Design the housing between the first and second joints of a robot arm. Origin: on the vertical first axis, level with the second; the second axis runs along y at x 86.

First joint: its output face, 50 across, lies at z -51, with a 20 pilot, six M4 threads on a 36 circle and a 3 mm dowel. A cable loom rises through its middle and must reach the second joint's rear.

Second joint: a cartridge with its face at y 15, output toward +y. Behind the face it is 70 across for 24.5 mm, then 56, and 75 long in all, of which the last 6 are two plugs. Twelve M3 screws on a 62 circle and a 2.5 mm dowel hold it on a shoulder 24.5 behind the face.

The next link turns beyond y 27 round the second axis and sweeps everything beyond y 68. Load: 49 N m about the second axis for long, 100 at peak, and 93 N of weight. Outdoors, 400 a year. Both joints must be accessible for wiring.

Two crossed barrels with a hollow neck would waste most of a milled block. I cast it in A356 by the lost-wax process, with walls of mostly 3.5 mm, and machine only faces, bores and threads. The foundry heat treats it to T6 first.

The turret is 84 mm across. Its 7 mm floor stands on the first joint, with pilot bore, six screw holes and a dowel hole. It is open at the top, so screws and loom can be reached.

The second barrel is 80 mm across and runs from y 15 back to -56, which holds the 75 mm cartridge except the last 4 mm of its plugs; these stand out under the rear cover. A 71 mm bore takes the gear and leaves 4.5 mm of wall. Behind it a ledge, 7 mm thick, has the twelve threads and the dowel hole; the whole joint reacts there.

The back is open across barrel and neck, so the loom passes straight from turret to driver. Three posts there and two in the turret have M2.5 threads for covers.

The model, in FreeCAD:

```python
"""Shoulder."""

import math
import FreeCAD as App
import Part
from FreeCAD import Vector

WAY = {"y": Vector(0, 1, 0), "z": Vector(0, 0, 1)}
CENTRE = ((0, 0),)
PITCH = {2: 0.4, 2.5: 0.45, 3: 0.5, 4: 0.7, 5: 0.8, 6: 1, 8: 1.25, 10: 1.5}
TAP_DRILL = {2: 1.6, 2.5: 2.05, 3: 2.5, 4: 3.3, 5: 4.2, 6: 5, 8: 6.8, 10: 8.5}
CLEAR = {2: 2.4, 2.5: 2.9, 3: 3.4, 4: 4.5, 5: 5.5, 6: 6.6, 8: 9}


def sin(angle):
    return math.sin(math.radians(angle))


def cos(angle):
    return math.cos(math.radians(angle))


def across(axis, u, v, at):
    """A point on the plane square to an axis: (x, z) across y, (x, y) across z."""
    return Vector(u, at, v) if axis == "y" else Vector(u, v, at)


def bolt_circle(d, count, first=0):
    return [(d / 2 * cos(first + 360 * k / count), d / 2 * sin(first + 360 * k / count)) for k in range(count)]


def shifted(spots, du=0, dv=0):
    return [(u + du, v + dv) for u, v in spots]


def oval(axis, a, da, b, db, start, end):
    """Two circles and the tangents between them, extruded along an axis."""
    run = math.hypot(b[0] - a[0], b[1] - a[1])
    way = math.degrees(math.atan2(b[1] - a[1], b[0] - a[0]))
    spread = math.degrees(math.acos((da - db) / 2 / run))

    def on(c, d, turn):
        return across(axis, c[0] + d / 2 * cos(way + turn), c[1] + d / 2 * sin(way + turn), start)

    a0, a1, a2 = on(a, da, spread), on(a, da, 180), on(a, da, -spread)
    b0, b1, b2 = on(b, db, -spread), on(b, db, 0), on(b, db, spread)
    wire = Part.Wire([
        Part.Arc(a0, a1, a2).toShape(),
        Part.LineSegment(a2, b0).toShape(),
        Part.Arc(b0, b1, b2).toShape(),
        Part.LineSegment(b2, a0).toShape(),
    ])
    return Part.Face(wire).extrude(WAY[axis] * (end - start))


def boss(axis, d, start, end, spots=CENTRE):
    return [Part.makeCylinder(d / 2, abs(end - start), across(axis, u, v, min(start, end)), WAY[axis]) for u, v in spots]


def tapped(axis, size, face, depth, spots=CENTRE):
    """Blind threads from a face, depth signed along the axis, with the tap drill three pitches deeper."""
    return (boss(axis, size, face, face + depth, spots)
            + boss(axis, TAP_DRILL[size], face, face + depth + math.copysign(3 * PITCH[size], depth), spots))


def dowel_holes(axis, d, face, depth, spots):
    """Blind reamed holes from a face, depth signed along the axis, with the drill a millimetre deeper."""
    return (boss(axis, d, face, face + depth, spots)
            + boss(axis, round(d - 0.2, 1), face, face + depth + math.copysign(1, depth), spots))


THIN_PIN_FIT = 0.02
SLIP_FIT = 0.03
SHOULDER_AXIS_Z = 709
SHOULDER_OFFSET = 86
BASE_FACE_Z = 646
TURRET_D = 84
TURRET_SEAM = 5
NECK = ((20, -21), 50)
J2_FACE = 15
SHOULDER_BACK = -56
SHOULDER_D = 80
LINK_WALL = 3.5
LINK_FLOOR = 7
SHOULDER_COVER_SCREWS = [(52.5, 19.5), (62, -36), (SHOULDER_OFFSET + 34.5, 0)]
CAP_SCREWS = [(-21, -21), (-21, 21)]
LARGE = dict(ring=12, spline_d=70, bolt=3, bolts=12, bolt_pcd=62, seat=56, rear=-20,
             out_screw=4, out_screws=6, out_pcd=36, pilot=20)
CASE_FLANGE = 2.5
PLATE_WEB = 2
LEDGE_T = 7
GEAR_ROOM = 1
CASE_PIN = (2.5, 6, 4)
OUTPUT_PIN = (3, 8, 4)


def case_bolts(j):
    return bolt_circle(j["bolt_pcd"], j["bolts"], 180 / j["bolts"])


def output_screws(j):
    return bolt_circle(j["out_pcd"], j["out_screws"], 90)


def case_pin(j):
    return bolt_circle(j["bolt_pcd"], 1)


def output_pin(j):
    return bolt_circle(j["out_pcd"], 1, 90 + 180 / j["out_screws"])


def ledge_front(j):
    return j["rear"] - PLATE_WEB - CASE_FLANGE


def ledge_back(j):
    return ledge_front(j) - LEDGE_T


def cartridge_seat(axis, j, face, spot):
    """The room for a cartridge's gear, and in the ledge below it the bore, threads and dowel hole; the output looks along +axis."""
    ledge, back = face + ledge_front(j), face + ledge_back(j)
    return (boss(axis, j["spline_d"] + GEAR_ROOM, face, ledge, [spot])
            + boss(axis, j["seat"], face, back, [spot])
            + boss(axis, j["bolt"], ledge, back, shifted(case_bolts(j), *spot))
            + dowel_holes(axis, CASE_PIN[0] - THIN_PIN_FIT, ledge, -CASE_PIN[2], shifted(case_pin(j), *spot)))


def output_seat(axis, j, face, spot):
    """The pilot bore, screw holes and dowel hole in a floor that stands on a cartridge's output."""
    top = face + LINK_FLOOR + 1
    return (boss(axis, j["pilot"], face, top, [spot])
            + boss(axis, CLEAR[j["out_screw"]], face, top, shifted(output_screws(j), *spot))
            + boss(axis, OUTPUT_PIN[0] + SLIP_FIT, face, top, shifted(output_pin(j), *spot)))


TURRET_FOOT = BASE_FACE_Z + LARGE["ring"] - SHOULDER_AXIS_Z
J2_SPOT = (SHOULDER_OFFSET, 0)


def shoulder_outline(inset, start, end):
    return oval("y", J2_SPOT, SHOULDER_D - 2 * inset, NECK[0], NECK[1] - 2 * inset, start, end)


def neck_pocket(start, end):
    """Beside the gear's room, up to the two cover posts."""
    (upper, _), (lower, _) = SHOULDER_COVER_SCREWS[:2]
    keep = boss("y", SHOULDER_D - 2, start - 1, end + 1, [J2_SPOT])
    keep.append(Part.makeBox(200 - (upper - 4.5), end - start + 2, 60, Vector(upper - 4.5, start - 1, 0)))
    keep.append(Part.makeBox(200 - (lower - 4.5), end - start + 2, 60, Vector(lower - 4.5, start - 1, -60)))
    return shoulder_outline(1 + LINK_WALL, start, end).cut(keep)


def make_shoulder():
    """z up the first axis, the second axis along y."""
    back = SHOULDER_BACK
    shoulder = boss("z", TURRET_D, TURRET_FOOT, TURRET_SEAM)[0]
    shoulder = shoulder.fuse(shoulder_outline(1, back, J2_FACE - 8))
    shoulder = shoulder.fuse(boss("y", SHOULDER_D, back, J2_FACE, [J2_SPOT])).removeSplitter()
    shoulder = shoulder.cut(shoulder_outline(1 + LINK_WALL, back, J2_FACE + ledge_back(LARGE)))
    shoulder = shoulder.cut(neck_pocket(back, J2_FACE - 13)).removeSplitter()
    shoulder = shoulder.cut(boss("z", TURRET_D - 2 * LINK_WALL, TURRET_FOOT + LINK_FLOOR, TURRET_SEAM))
    shoulder = shoulder.cut(boss("z", TURRET_D + 1, TURRET_SEAM, 60)).removeSplitter()

    posts = boss("y", 7, J2_FACE - 12, back, SHOULDER_COVER_SCREWS)
    for x, y in CAP_SCREWS:
        posts.append(oval("z", (x, y), 7, (1.28 * x, 1.28 * y), 6, TURRET_FOOT + LINK_FLOOR, TURRET_SEAM))
    shoulder = shoulder.fuse(posts).removeSplitter()

    shoulder = shoulder.cut(tapped("y", 2.5, back, 7, SHOULDER_COVER_SCREWS))
    shoulder = shoulder.cut(cartridge_seat("y", LARGE, J2_FACE, J2_SPOT))
    shoulder = shoulder.cut(output_seat("z", LARGE, TURRET_FOOT, (0, 0)))
    shoulder = shoulder.cut(tapped("z", 2.5, TURRET_SEAM, -7, CAP_SCREWS))
    return shoulder.removeSplitter()


result = make_shoulder()
Part.show(result)
```
